Inside a mandolin's neck we want a tension member that can be tightened to cancel the bow from the strings. They bend the neck forward with about 9.3 N m.

Measure depths from the flat face under the fingerboard and lengths from the front of the nut. The member pulls on two walls in the wood, at 2 and 168 mm, with its centre 6 mm deep at each. A 1.9 mm washer and an M5 nut bear on each wall. The adjusting nut at the near end has 9 mm of thread, the fixed one 4.7 mm. Beyond the far wall there is 10 mm of room.

The neck is 15.6 mm deep at the near wall, growing evenly to 17.5 at 142 mm, and it bends about an axis 4.6 mm deep. Leave 3 mm of wood behind the member. The wood at the walls allows 2.5 kN. It is closed in for life; 1,000 a year.

A straight rod at 6 mm depth would lie only 1.4 mm from the bending axis and hardly lift the neck. So the rod dives. Two opposite bends of R140 through 10.5° at each end take it 4.7 mm lower, to a straight middle of 54 mm at 10.7 mm depth. That is 6.1 mm from the axis, so 1.7 kN gives 1,700 × 6.1 = 10.4 N m there. About 3 mm of wood is left behind it at the tightest place.

It is 5 mm S355 bar. On the M5 thread's 14.2 mm², 1.7 kN is 120 MPa and the wood's limit of 2.5 kN is 176 MPa, half the yield.

The bar is cut, threaded for 13 mm at each end, then bent and zinc-plated. Each end stays straight for 14 mm, so no thread lies in a bend. The ends stand 9 mm past the walls, which fills the fixed nut and puts 7.1 mm of thread in the adjusting one.

The model, in OpenSCAD:

```openscad
/*
Truss rod.

The origin is the middle of its near end. X runs toward the far wall, with the front of the neck's nut at X = 7; Y points to the flat face under the fingerboard, at Y = 6.
*/

$fn = 96;

ROD_D = 5;
ROD_DIVE = [14, 140, 10.5];  // straight, bend radius and bend angle, from each end down until 3 of wood is left under the rod, so that 1.7 kN cancels the strings' bow
ROD_MIDDLE = 54;

end = ROD_DIVE[0];
bend_r = ROD_DIVE[1];
bend_angle = ROD_DIVE[2];
dx = bend_r * sin(bend_angle);
dy = bend_r * (1 - cos(bend_angle));

bend_steps = 20;
rod_length = 2 * end + 4 * dx + ROD_MIDDLE;

// each station of the path is [x, y, heading]
dive = [
    [0, 0, 0],
    for (i = [0 : bend_steps])
        let (a = bend_angle * i / bend_steps)
        [end + bend_r * sin(a), -bend_r * (1 - cos(a)), -a],
    for (i = [bend_steps - 1 : -1 : 0])
        let (a = bend_angle * i / bend_steps)
        [end + 2 * dx - bend_r * sin(a), -2 * dy + bend_r * (1 - cos(a)), -a]
];

path = concat(
    dive,
    [for (i = [len(dive) - 1 : -1 : 0])
        [rod_length - dive[i][0], dive[i][1], -dive[i][2]]]
);

// round bar of diameter d along the stations of a path in the XY plane
module sweep_circle(d, path) {
    n = $fn;
    last = (len(path) - 1) * n;

    points = [
        for (s = path, j = [0 : n - 1])
            let (t = 360 * j / n, u = d / 2 * cos(t))
            [s[0] - u * sin(s[2]), s[1] + u * cos(s[2]), d / 2 * sin(t)]
    ];

    sides = [
        for (i = [0 : len(path) - 2], j = [0 : n - 1])
            let (a = i * n + j, b = i * n + (j + 1) % n)
            each [[b, a, a + n], [b, a + n, b + n]]
    ];

    near_end = [for (j = [0 : n - 1]) j];
    far_end = [for (j = [n - 1 : -1 : 0]) last + j];

    polyhedron(points = points, faces = concat([near_end], sides, [far_end]));
}

module rod() {
    sweep_circle(ROD_D, path);
}

rod();
```
